Inside a robot's wrist a slim shaft turns within a larger hollow one, at up to 3,770 rpm with peaks of 32 N m. Measured from its rear end, it meets: a sliding socket for an involute spline, module 1, 17 teeth, pressure angle 20°, over the first 20 mm; a 20 mm lip seal at 38 to 45; a ball bearing of 20 x 42 x 12 at 51 to 63, which must also locate it; the hollow shaft's 22 mm bore from 69 on; a needle bearing for a 20 mm journal at 514 to 530; and a bevel gear 16.6 long with a 15 mm bore and 5 mm key, its back at 534. The gear's mesh must be adjustable at assembly. Make 1,500 a year.

The 22 mm bore leaves room for a 20 mm shaft, so bright 42CrMo4 bar of about that size is turned only at its ends. It is hardened from the seal to the needles, since both run directly on it, and then ground.

Two circlip grooves lie 16 mm apart inside. They hold the bearing with a 2 mm shim on each side, and moving thickness from one shim to the other shifts the whole shaft and sets the bevel gear.

The gear seat is 16 mm long, 0.6 less than the gear, so a washer under an M4 end screw clamps the gear and not the shaft. The keyway makes this the weakest place: a 12 mm round that clears it carries 32 N m at 94 MPa. Behind the spline a neck of 14 mm lets the hob run out.

CAD program (CadQuery, mm):

```python
"""A6 inner shaft."""

import math
import cadquery as cq

FOREARM_LENGTH = 1220
BEARING_FIT = 0.01
BREAK = 0.5
KEY_HEIGHT, KEY_DEPTH = 5, 3  # DIN 6885, 5 wide: height, depth in the shaft
BACKLASH = 0.1


def polar(radius, angle):
    return radius * math.cos(math.radians(angle)), radius * math.sin(math.radians(angle))


def flank(module, teeth, radius):
    """Half the angle of an involute tooth at a radius, in radians."""
    pressure = math.radians(20)
    local = math.acos(min(module * teeth / 2 * math.cos(pressure) / radius, 1))
    return (math.pi / 2 - BACKLASH / module) / teeth + math.tan(pressure) - pressure - math.tan(local) + local


class Gear:
    def __init__(self, module, teeth, start, width):
        self.module = module
        self.teeth = teeth
        self.start = start
        self.width = width

    @property
    def radius(self):
        return self.module * self.teeth / 2

    @property
    def tip(self):
        return self.module * (self.teeth + 2)


def hob(body, gear):
    """Cuts the gaps of a spur gear; a tooth stands on +x."""
    m, root = gear.module, gear.radius - 1.25 * gear.module
    radii = [gear.radius + m * k for k in (-0.7, 0.1, 1.1)]
    half = [math.degrees(math.pi / gear.teeth - flank(m, gear.teeth, r)) for r in radii]
    foot = half[0] - math.degrees(0.2 * m / root)
    left, right = [[polar(r, way * a) for r, a in zip([root, *radii], [foot, *half])] for way in (1, -1)]
    gap = (
        cq.Workplane("XY", origin=(0, 0, gear.start))
        .moveTo(*right[0])
        .lineTo(*right[1])
        .threePointArc(right[2], right[3])
        .lineTo(radii[-1] + m, 0)
        .lineTo(*left[3])
        .threePointArc(left[2], left[1])
        .lineTo(*left[0])
        .close()
        .extrude(gear.width)
    )
    for k in range(gear.teeth):
        body = body.cut(gap.rotate((0, 0, 0), (0, 0, 1), 360 * (k + 0.5) / gear.teeth))
    return body


BEARING_WIDTH = 12  # 6004
CLIP_GROOVE, CLIP_SLOT = 19, 1.3  # shaft circlip DIN 471 20 x 1.2
SHIM = 2  # on each side of this shaft's ball bearing; the fitter picks it, in steps of 0.05, to set the gear in mesh
MITRE_BORE, MITRE_BACK = 15, 34
ARM_FRONT = 630
CENTRE_BEARING = 73
SPLINE = Gear(1, 17, 0, 20)
SPLINE_NECK = (12, 14)
SPLINE_END = SPLINE.width + SPLINE_NECK[0]
INNER_START = ARM_FRONT + 22
MITRE_SEAT = 16  # a shaft ends just short of its gear's face, so that the end washer bears on the gear
INNER_LENGTH = FOREARM_LENGTH - MITRE_BACK + MITRE_SEAT - INNER_START
INNER_SEAT = ARM_FRONT + CENTRE_BEARING - INNER_START
INNER_SHIMS = (INNER_SEAT - SHIM, INNER_SEAT + BEARING_WIDTH)
INNER_CLIPS = (INNER_SHIMS[0] - CLIP_SLOT, INNER_SHIMS[1] + SHIM)

spline, journal, body, seat = SPLINE.tip / 2, (20 + BEARING_FIT) / 2, 20 / 2, MITRE_BORE / 2
shoulder = INNER_LENGTH - MITRE_SEAT

# The (radius, z) line of the shaft, with lead-ins
shaft = (
    cq.Workplane("XZ")
    .polyline([
        (0, 0),
        (spline - BREAK, 0),
        (spline, BREAK),
        (spline, SPLINE_END),
        (journal, SPLINE_END + journal - spline),
        (journal, INNER_SHIMS[1]),
        (body, INNER_SHIMS[1]),
        (body, shoulder - BREAK),
        (body - BREAK, shoulder),
        (seat, shoulder),
        (seat, INNER_LENGTH - BREAK),
        (seat - BREAK, INNER_LENGTH),
        (0, INNER_LENGTH),
    ])
    .close()
    .revolve(360, (0, 0, 0), (0, 1, 0))
)

# Grooves as (z, width, diameter)
for z, width, d in [(SPLINE.width, *SPLINE_NECK), *((z, CLIP_SLOT, CLIP_GROOVE) for z in INNER_CLIPS)]:
    shaft = shaft.cut(cq.Workplane("XY", origin=(0, 0, z)).circle(d / 2 + 5).circle(d / 2).extrude(width))

# DIN 6885 A keyway, on the +x side
shaft = shaft.cut(
    cq.Workplane("YZ", origin=(seat - KEY_DEPTH, 0, INNER_LENGTH - MITRE_SEAT / 2))
    .slot2D(12, 5, 90)
    .extrude(KEY_HEIGHT)
)

# M4 thread for the end washer's screw, 10 deep, with its drill
screw, lead = 4, 0.7
shaft = (
    shaft.faces(">Z")
    .workplane(origin=(0, 0, INNER_LENGTH))
    .cboreHole(screw - lead, screw, 2.5 * screw, 2.5 * screw + 2.5 * lead)
)

result = hob(shaft, SPLINE)
```
